A short shaft passes the turn of a hand lever to the moulded rotor of a switch. Take z = 0 at the inner face of the detent cam, positive toward the lever.
- Inward: a square socket in the rotor, 18.6 mm at its mouth (z = -0.3), narrowing to 18.2 mm at its floor (z = -19.3).
- Outward: a 5 mm cam, a 4.5 mm stop plate and the lever's steel core, whose outer face is at z = 29.7. All have 16.25 mm square holes with 1.5 mm corners.
- An M8 x 20 screw with 6 mm of washers must clamp lever, plate and cam together against the shaft.
- Torque: 71 N m when someone forces the lever.
- Dry, indoors, 20,000 a year.

Every joint on this shaft is a square hole, so it starts as 18 mm bright square bar of C45, sawn to length. Only the outer part is milled down, to 16 mm, and the same set-up drills and taps the end. Zinc plating follows.

The step between the squares leaves a 1 mm shoulder all round at z = 0, and the cam is clamped against it. The inner square is 18.5 mm long and stops 0.8 mm short of the socket's floor. The outer one ends at z = 28.7, 1 mm inside the lever core's face, so the washer presses on the core and not on the shaft.

The M8 thread is 16 mm deep. The screw enters 13 mm and never reaches its end. At 71 N m the 16 mm square carries about 90 MPa in shear round the tapped hole, well inside what C45 stands.

The part in FreeCAD (millimetres):

```python
"""Drive shaft."""

import FreeCAD as App
import Part
from FreeCAD import Vector

PITCH = 65
PLAY = 0.2
END_L = 40
END_X = PITCH + END_L
CAM_T = 5
DETENT_SPRING = {"wire": 2.4, "outer": 14, "active_coils": 8, "free_length": 42, "fitted_length": 29}
DETENT_DEEP = DETENT_SPRING["outer"] + 2 * PLAY
PLUNGER_X = END_X - DETENT_DEEP / 2
CAM_X = PLUNGER_X - CAM_T / 2
SHAFT_BAR, SHAFT_BAR_R, SHAFT_IN, SHAFT_SQUARE, SHAFT_R = 18, 1, 18.5, 16, 1.5
SHAFT_SHORT = 1  # the shaft ends short of the washer, so that the screw clamps core, handle and cam
SCREW_D = 8
TAP_MOUTH, TAP_DEPTH, TAP_DRILL, DRILL_DEPTH = 8.6, 16, 6.8, 20
HANDLE_X = 122
CORE_T = 6
CORE_FACE = HANDLE_X + CORE_T / 2
SHAFT_OUT = CORE_FACE - SHAFT_SHORT - CAM_X


def square(side, r, z, length):
    """A square bar up from z, with its long edges rounded."""
    bar = Part.makeBox(side, side, length, Vector(-side / 2, -side / 2, z))
    return bar.makeFillet(r, [e for e in bar.Edges if e.BoundBox.ZLength > length / 2])


shaft = square(SHAFT_BAR, SHAFT_BAR_R, -SHAFT_IN, SHAFT_IN)
shaft = shaft.fuse(square(SHAFT_SQUARE, SHAFT_R, 0, SHAFT_OUT)).removeSplitter()

end, down = Vector(0, 0, SHAFT_OUT), Vector(0, 0, -1)
shaft = shaft.cut(Part.makeCylinder(SCREW_D / 2, TAP_DEPTH, end, down))
shaft = shaft.cut(Part.makeCone(TAP_MOUTH / 2, 0, TAP_MOUTH / 2, end, down))
shaft = shaft.cut(Part.makeCylinder(TAP_DRILL / 2, DRILL_DEPTH, end, down))

result = shaft.removeSplitter()
Part.show(result)
```
